At the elbow of a desktop robot one shaft joins upper arm, forearm and two levelling plates, and passes up to 3.6 N·m from a belt pulley to the forearm. Measured from the arm's middle plane, the aluminium pulley (10 mm bore) fills 5 mm to each side, the upper arm's bearings (8 × 14 × 4 mm) lie from 8 to 12 mm, the forearm's two cheeks with 7.5 mm bores reach from 12 mm on the left, and from 12.5 mm on the right behind a wave washer, out to 16 mm, and the levelling plates' bearings (4 × 9 × 4 mm) lie from 16.5 to 20.5 mm and must be clamped by their inner rings. The belt pulls with 240 N at rest and 314 N at full torque, only one cheek needs to take the drive, and the parts are put on from both ends; 3,000 a year.

Everything goes on from the ends, so the shaft is thickest in the middle and steps down both ways: 10.05, 7.99, about 7.5, 5.4 and 4 mm.

- **Pulley:** pressed on with 0.05 mm of interference. Aluminium grows more than steel when warm, and the fit keeps a reserve for that.
- **Arm bearings:** they slide on with 0.01 mm of play.
- **Forearm:** a knurl of 7.55 mm drives one cheek. The other slips over 7.49 mm, so the second half closes without a press and without twisting against the first.
- **Ends:** a 5.4 mm collar touches only the small bearing's inner ring. The shaft stops 0.1 mm short of the ring's face, so that an M2.5 screw in each end clamps the ring and not the shaft.

At 3.6 N·m the 7.5 mm section sees 43 MPa of shear, low for 42CrMo4. It is turned from both ends and knurled, and the seats are ground in one holding to keep them in line.

The model, in CadQuery:

```python
"""Elbow shaft; z runs from the arm's middle plane to the left. The pulley is pressed on its middle, and its knurl drives the forearm's left cheek; the right cheek slips on."""

from math import radians, tan
import cadquery as cq

LEAD = 0.3  # lead-in chamfer of bores and shaft ends
PITCH = {2: 0.4, 2.5: 0.45, 3: 0.5, 4: 0.7}  # metric coarse
BEARINGS = {"6805": (25, 37, 7), "6703": (17, 23, 4), "6801": (12, 21, 5), "688": (8, 16, 5), "684": (4, 9, 4), "MR148": (8, 14, 4)}
SLIP = 0.01
COLLAR_684 = 5.4  # a collar that touches only the inner ring of a 684
ARM_HEAD_Z = 12
PULLEY_Z = 5
CHEEK_BORE = 7.5
PULLEY_BORE = 10
CHEEK_Z = (12.5, 16)
FAN_Z = (16.5, 20.5)


def turned(*profile):
    """Revolves an outline of (radius, z) about z."""
    return cq.Workplane("XZ").polyline(profile).close().revolve(360, (0, 0), (0, 1))


def stepped(steps, lead=LEAD):
    """Outline (radius, z) of a shaft from steps (diameter, from, to); each free edge is chamfered."""
    points = []
    for k, (d, z0, z1) in enumerate(steps):
        below, above = steps[k - 1][0] if k else 0, steps[k + 1][0] if k + 1 < len(steps) else 0
        c0, c1 = (lead * (d - other > 1.5 and z1 - z0 > 1.5) for other in (below, above))
        points += [(d / 2 - c0, z0), (d / 2, z0 + c0)] if c0 else [(d / 2, z0)]
        points += [(d / 2, z1 - c1), (d / 2 - c1, z1)] if c1 else [(d / 2, z1)]
    return points


def shaft(steps):
    return turned((0, steps[0][1]), *stepped(steps), (0, steps[-1][2]))


def tapped_bore(d, depth):
    """Cutter of a tapped bore from z = 0 upwards; the drill goes past the thread by three pitches."""
    r, core, deep = d / 2, round(d - PITCH[d], 2) / 2, depth + 3 * PITCH[d]
    return turned((0, -0.2), (r, -0.2), (r, depth), (core, depth), (core, deep), (0, deep + core * tan(radians(20))))


PULLEY_PRESS = 0.05
ELBOW_D, ELBOW_END = BEARINGS["MR148"][0] - SLIP, FAN_Z[1] - 0.1  # the end screws clamp the inner rings of the levelling plates' bearings
ELBOW_SHAFT_STEPS = [
    (4, -ELBOW_END, -FAN_Z[0]),
    (COLLAR_684, -FAN_Z[0], -CHEEK_Z[1]),
    (CHEEK_BORE - SLIP, -CHEEK_Z[1], 0.1 - CHEEK_Z[0]),
    (ELBOW_D, 0.1 - CHEEK_Z[0], -PULLEY_Z),
    (PULLEY_BORE + PULLEY_PRESS, -PULLEY_Z, PULLEY_Z),
    (ELBOW_D, PULLEY_Z, ARM_HEAD_Z),
    (CHEEK_BORE + 0.05, ARM_HEAD_Z, CHEEK_Z[1]),
    (COLLAR_684, CHEEK_Z[1], FAN_Z[0]),
    (4, FAN_Z[0], ELBOW_END),
]

elbow_bore = tapped_bore(2.5, 5.5).translate((0, 0, -ELBOW_END))

result = shaft(ELBOW_SHAFT_STEPS).cut(elbow_bore).cut(elbow_bore.mirror("XY"))
```
